Close the far end of a recliner drive's track. Take the rail's end face as zero, outward positive, heights from the lead screw's axis. The rail is 30 mm wide, heights −22.5 to 14.5, with 2 mm walls, a slot in its top and two 2.8 mm screw channels, 11.4 mm either side at a height of 9.5 mm. Three things end here. The screw has a 10 mm tail that stops at 1 mm and needs steadying at 150 rpm. A plastic cover strip, an 8 mm wide channel with 1.3 mm walls and its top at 14.4 mm, stops at 2 mm; a nick 0.8 mm deep runs across its top from −2.8 to 0.2 mm, and must be caught. A switch carrier on the rail's floor must be kept in. If the carriage overruns, its front face, open 31 x 38 mm round the rail, strikes the cap with all the thrust that the motor gives at the adapter's limit of 5 A: about 4,000 N, and up to 6,350 N at the least friction. The blow of the motor's rotor, which is still turning at up to 3,600 rpm, comes on top. Inside the rail the carriage's nut, 21 mm across, comes level with that face; a recess in it, 17 mm wide and 21 mm deep, runs round the screw. There is 10 mm of room outward. 100,000 a year.

The overrun decides the material: glass-filled PA6, injection moulded. The cap stands 3 mm proud of the rail all round, and the carriage meets the top of that rim and its sides down to the screws' height. A skirt over the rail centres the cap, 1.5 mm deep there and 0.5 mm lower down.

Two screws through the plate run into the rail's channels. With a full rim they wouldn't hold the cap in such an overrun. The thrust acts at height 0 and the screws pull at 9.5 mm, so the cap would tip about the rail's top edge at 14.5 mm, and each screw would take up to 6,350 x 14.5 / 5 / 2 = 9,200 N, more than a 3.5 mm tapping screw bears. So the rim is cut back 1 mm everywhere below a height of 9.5 mm, and the carriage strikes level with the screws or above them. Its play on the rail lets its foot tip forward by only about 0.6 mm.

Each screw then takes at least 3,200 N, and 6,350 x 40 / 32 / 2 = 4,000 N if the carriage meets only the rim's top edge, at 17.5 mm, and the cap tips about the rail's bottom edge. Were the heads sunk 2.6 mm, the 2.4 mm of plastic left under each would be sheared at 60 MPa even at 3,200 N, about all that it bears when damp. So the heads sit on the plate's face, on M4 washers (9 x 0.8 mm), with 5 mm of plastic under them, which 4,000 N shear at 28 MPa; they reach 8.4 mm outward. The cap is to be tested at 6,350 N, and then by running the empty carriage into it at full speed with the front limit switch bridged. The screws are the weak spot: each breaks at about 4,500 N, which leaves little for the rotor's blow. The rim's sides also lie some 5 mm outside the screws, so the plate bends and may pry on them; the first test must show that both bear it.

A 15 mm boss reaches into the rail with a blind bore of 10.25 mm, and the screw's tail runs in it. The plate is cored to 2.8 mm where it can be, but left full at the rail's floor, where it stops the switch carrier.

For the strip there is a fixed tooth above and a sprung tongue below, 1.2 mm thick. The tongue lifts the strip so that its nick stays on the tooth. A window through the plate lets the mould form both without a slide.

The part in CadQuery (millimetres):

```python
"""End cap. x points outward from the skirt's open edge, so the rail's end face lies at x = 1.5; z is the height from the lead screw's axis."""

import math
import cadquery as cq

DRAFT = 0.6  # degrees, in the bore for the screw's tail
WALL = 2.8
RIB = 2
RAIL_W, RAIL_TOP, RAIL_BOTTOM, RAIL_R = 30, 14.5, -22.5, 2
RAIL_WALL = 2
CHANNEL_AT = (11.4, 9.5)
STRIP_W = 8
STRIP_TOP = 14.4
STRIP_WALL = 1.3
NICK_DEEP = 0.8
CAP_L, CAP_SKIRT, CAP_RIM, CAP_R = 6.5, 1.5, 3, 4
CAP_WASHER, CAP_HOLE, CAP_BOSS, CAP_REACH = 9, 3.9, 15, 5
CAP_CUT = 1  # takes the rim back below the screws, so that the carriage strikes level with them or above
TONGUE_HALF, TONGUE_T, TONGUE_REACH, TONGUE_ROOT = 2.2, 1.2, 9, 11.4  # leaf that lifts the cover strip onto the tooth
CAP_FLOOR = CAP_L - WALL
TAIL_D = 10
RUN_PLAY = 0.25  # plastic bores on steel
CARRIER_T = 1.5
CARRIER_Z = RAIL_BOTTOM + RAIL_WALL


def slope(length, angle=DRAFT):
    return length * math.tan(math.radians(angle))


def patch(u0, u1, v0, v1, radius=0):
    """A rectangle between two pairs of limits."""
    sketch = cq.Sketch().push([((u0 + u1) / 2, (v0 + v1) / 2)]).rect(abs(u1 - u0), abs(v1 - v0)).reset()
    if radius:
        sketch = sketch.vertices().fillet(radius).reset()
    return sketch


def drafted(sketch, start, end, angle=0):
    """The sketch laid at start and drawn to end, narrowing on its way."""
    return cq.Workplane("YZ").workplane(offset=start).placeSketch(sketch).extrude(end - start, taper=angle)


def cap_coring():
    """Where the end cap's plate is cored from inside; the cover strip ends in the upright part."""
    plate = patch(RAIL_WALL - RAIL_W / 2, RAIL_W / 2 - RAIL_WALL, CARRIER_Z + CARRIER_T, CHANNEL_AT[1] - CAP_WASHER / 2 - RIB, RAIL_R)
    upright = patch(-STRIP_W / 2 - 0.5, STRIP_W / 2 + 0.5, 0, RAIL_TOP + 0.05, 0.5)
    return drafted(plate, CAP_SKIRT, CAP_FLOOR).union(drafted(upright, CAP_SKIRT, CAP_FLOOR))


def cap_window():
    """The opening through the plate that frees the tooth's holding face and the tongue's back."""
    tip, tooth, roof = STRIP_TOP - STRIP_WALL, STRIP_TOP - NICK_DEEP + 0.05, RAIL_TOP + 0.1
    return (
        cq.Workplane("XZ")
        .polyline([(CAP_L, TONGUE_ROOT - 0.1), (CAP_L, roof + 0.1), (CAP_SKIRT, roof), (CAP_SKIRT, tooth), (-TONGUE_REACH, tip + 0.3), (-TONGUE_REACH, tip),
                   (CAP_FLOOR, TONGUE_ROOT)])
        .close()
        .extrude(TONGUE_HALF, both=True)
    )


rim_w, play = RAIL_W / 2 + CAP_RIM, 0.15
cap = (
    drafted(patch(-rim_w, rim_w, RAIL_BOTTOM - CAP_RIM, RAIL_TOP + CAP_RIM, CAP_R), 0, CAP_L, 1.5)
    .faces(">X")
    .edges()
    .fillet(1.5)
    .cut(drafted(patch(-RAIL_W / 2 - play, RAIL_W / 2 + play, RAIL_BOTTOM - play, RAIL_TOP + play, RAIL_R), 0, CAP_SKIRT, 1))
    .cut(cap_coring())
    .cut(drafted(patch(-rim_w - 1, rim_w + 1, RAIL_BOTTOM - CAP_RIM - 1, CHANNEL_AT[1]), -1, CAP_CUT))
)

# Journal of the lead screw, and the cover strip's catch: a sprung tongue under a tooth
boss = cq.Workplane("YZ").workplane(offset=CAP_FLOOR).circle(CAP_BOSS / 2).extrude(-CAP_REACH - CAP_FLOOR, taper=1)
tongue = [(CAP_FLOOR, TONGUE_HALF, TONGUE_ROOT), (-TONGUE_REACH, TONGUE_HALF - 0.3, STRIP_TOP - STRIP_WALL)]
leaf = (
    cq.Workplane("YZ")
    .placeSketch(*[patch(-half, half, top - TONGUE_T, top).moved(cq.Location(cq.Vector(0, 0, x))) for x, half, top in tongue])
    .loft(ruled=True)
)
tooth = (
    cq.Workplane("XZ")
    .polyline([(0, RAIL_TOP + 1), (0, STRIP_TOP), (NICK_DEEP, STRIP_TOP - NICK_DEEP), (CAP_SKIRT, STRIP_TOP - NICK_DEEP), (CAP_SKIRT, RAIL_TOP + 1)])
    .close()
    .extrude(TONGUE_HALF, both=True)
)
cap = cap.union(boss).union(leaf).union(tooth).cut(cap_window())

bore = (TAIL_D + RUN_PLAY) / 2
tail = (
    cq.Workplane("XY")
    .polyline([(-CAP_REACH, 0), (-CAP_REACH, bore + 0.7), (0.6 - CAP_REACH, bore + slope(CAP_REACH + CAP_FLOOR)), (CAP_FLOOR, bore), (CAP_FLOOR, 0)])
    .close()
    .revolve(360, (0, 0, 0), (1, 0, 0))
)
# screws, their heads on washers on the plate's face
screws = (
    cq.Workplane("YZ")
    .workplane(offset=CAP_L)
    .pushPoints([(way * CHANNEL_AT[0], CHANNEL_AT[1]) for way in (1, -1)])
    .circle(CAP_HOLE / 2)
    .extrude(CAP_SKIRT - CAP_L, taper=1)
)

result = cap.cut(tail).cut(screws)
```
